This piece joins a toy excavator's arm to a grab that a child turns by hand. Heights are from the seat of a friction ring in the grab's housing.

- Arm side: ends 12.7 mm wide and rounded to 4 mm radius, on two 3 mm cross pins 20 mm apart, 8.2 mm up.
- Housing side: a round opening of 32.3 mm. Its underside is 3.6 mm up at the edge and falls outward at 3 degrees. The housing is 46 mm wide inside, but only 42.4 mm from front to back, where its stop blocks stand.
- A 29 x 2 mm O-ring lies on the seat, centred on a 16 mm radius, and must be squeezed to 1.6 mm.
- Rotation stops after 90 degrees each way. The housing's two stop blocks begin at 19.2 mm radius and 2 mm up, with faces 2 mm past the centre plane.
- Loads: 2 N hanging, and 0.3 N m of twist against a stop.
- Dry play with sand. 50,000 a year.

The mount has to hang, turn and drag on the ring, all in one piece. ABS, injection moulded, carries these small loads, and a slide forms the cross bores.

A 37.6 mm flange, 2 mm thick at the neck, sits under the housing's opening and follows its 3 degree slope. The 32 mm neck leaves 0.15 mm of play all round. Two lips under the flange, 1.2 mm deep, form a groove 2.6 mm wide. Its inner wall is 30 mm across, so the ring is stretched by 3% and stays in place during assembly.

A tab 4 mm wide reaches out to 20.5 mm radius and meets the blocks. At 0.3 N m it takes 300 / 20 = 15 N.

Two cheeks about 2 mm thick straddle the arm. Draft brings their gap from 13.2 mm at the top to 12.9 mm at the floor, still clear of 12.7 mm. The bores are 3.2 mm, and the floor lies 5.3 mm below their centres, which clears the rounded ends.

CAD program (build123d, mm):

```python
"""Mount."""

from functools import cache
from math import radians, tan
from build123d import *

DRAFT = 1
LEAN = tan(radians(DRAFT))
DRUM_R = 24.5
DRUM_TOP = 48
DECK_SLOPE = tan(radians(3))
NECK_R = 16
MOUNT_WALL = 1.3
FLANGE_R, FLANGE_BOTTOM, DECK_UNDER = 18.8, 44.9, 46.9
GLAND_R, GLAND_WIDTH, GLAND_DEPTH, GLAND_WALL = 15, 2.6, 1.2, 1.2  # the ring is stretched 3% onto the gland's inner wall, and fills it to 75%
RAMP = 0.5
TAB_WIDTH = 4
TAB_REACH = 20.5
CHEEK_GAP, CHEEK, CHEEK_R = 13, 2, 3.3
SCALLOP_R, SCALLOP_DEPTH = 7, 5.5  # in each cheek, between the pins
MOUNT_PIN_X, MOUNT_PIN_Z, MOUNT_PIN_D = 10, 51.5, 3
RUN_PLAY = 0.2


def outline(corners):
    """A face from (corner, radius) pairs."""
    with BuildSketch() as sketch:
        Polygon(*[corner for corner, _ in corners], align=None)
        for corner, radius in corners:
            if radius:
                fillet(sketch.vertices().sort_by_distance((*corner, 0))[0], radius)
    face = sketch.face()
    return face if face.normal_at().Z > 0 else -face


def rectangle(low, high, radius=0.0):
    (x0, x1), (y0, y1) = sorted((low[0], high[0])), sorted((low[1], high[1]))
    return outline([(corner, radius) for corner in [(x0, y0), (x1, y0), (x1, y1), (x0, y1)]])


def grown(face, amount):
    wire = face.outer_wire().offset_2d(amount, kind=Kind.INTERSECTION)
    result = Face(wire)
    return result if result.normal_at().Z > 0 else -result


def drafted(face, top, base=0.0, edge=0.0):
    """A prism that has the given face at z = top, its edge rounded, and widens by the draft down to z = base."""
    with BuildPart() as prism:
        extrude(Pos(0, 0, base) * grown(face, (top - base) * LEAN), amount=top - base, taper=DRAFT)
        if edge:
            fillet(prism.faces().sort_by(Axis.Z)[-1].edges(), edge)
    return prism.part


def turned(profile, axis=Axis.Z, plane=Plane.XZ):
    """A body of revolution from (radius, height) points."""
    with BuildPart() as body:
        with BuildSketch(plane):
            Polygon(*profile, align=None)
        revolve(axis=axis)
    return body.part


def deck_top(radius):
    return DRUM_TOP + (DRUM_R - radius) * DECK_SLOPE


def deck_under(radius):
    return DECK_UNDER - (radius - NECK_R) * DECK_SLOPE


@cache
def make_mount():
    """Its origin lies on the swivel axis, 43.3 mm below the ring's seat in the housing; z points up to the arm. Two lips under the flange form the ring's gland."""
    top, inner = deck_top(NECK_R), NECK_R - MOUNT_WALL
    floor, lips_end = FLANGE_BOTTOM + MOUNT_WALL, FLANGE_BOTTOM - GLAND_DEPTH
    gland_in, gland_out = GLAND_R - GLAND_WALL, GLAND_R + GLAND_WIDTH
    with BuildPart() as mount:
        add(turned([(0, FLANGE_BOTTOM), (gland_in, FLANGE_BOTTOM), (gland_in + 0.1, lips_end), (GLAND_R - 0.2, lips_end), (GLAND_R, lips_end + 0.2), (GLAND_R, FLANGE_BOTTOM),
                    (gland_out, FLANGE_BOTTOM), (gland_out + 0.1, lips_end), (FLANGE_R - 0.1, lips_end), (FLANGE_R, FLANGE_BOTTOM),
                    (FLANGE_R, deck_under(FLANGE_R) - RAMP), (FLANGE_R - RAMP, deck_under(FLANGE_R - RAMP)), (NECK_R, DECK_UNDER),
                    (NECK_R, top - 0.3), (NECK_R - 0.3, top), (inner + 0.1, top), (inner, floor), (0, floor)]))
        extrude(Pos(0, 0, FLANGE_BOTTOM) * rectangle((FLANGE_R - 1, -TAB_WIDTH / 2), (TAB_REACH, TAB_WIDTH / 2), 0.3), amount=deck_under(TAB_REACH) - FLANGE_BOTTOM - 0.2)
        with BuildPart() as cheek:
            length, crest = MOUNT_PIN_X + CHEEK_R, MOUNT_PIN_Z + CHEEK_R
            add(drafted(rectangle((-length, CHEEK_GAP / 2 + 0.1), (length, CHEEK_GAP / 2 + CHEEK)), crest, floor - 0.5))
            fillet(cheek.edges().group_by(Axis.Z)[-1].filter_by(Axis.Y), CHEEK_R)
            with Locations(Location((0, 0, crest - SCALLOP_DEPTH + SCALLOP_R), (90, 0, 0))):
                Cylinder(SCALLOP_R, 2 * NECK_R, mode=Mode.SUBTRACT)
            mirror(about=Plane.XZ)
        with Locations(*[Location((x, 0, MOUNT_PIN_Z), (90, 0, 0)) for x in (MOUNT_PIN_X, -MOUNT_PIN_X)]):
            Cylinder((MOUNT_PIN_D + RUN_PLAY) / 2, CHEEK_GAP + 4 * CHEEK, mode=Mode.SUBTRACT)
    return mount.part


result = make_mount()
```
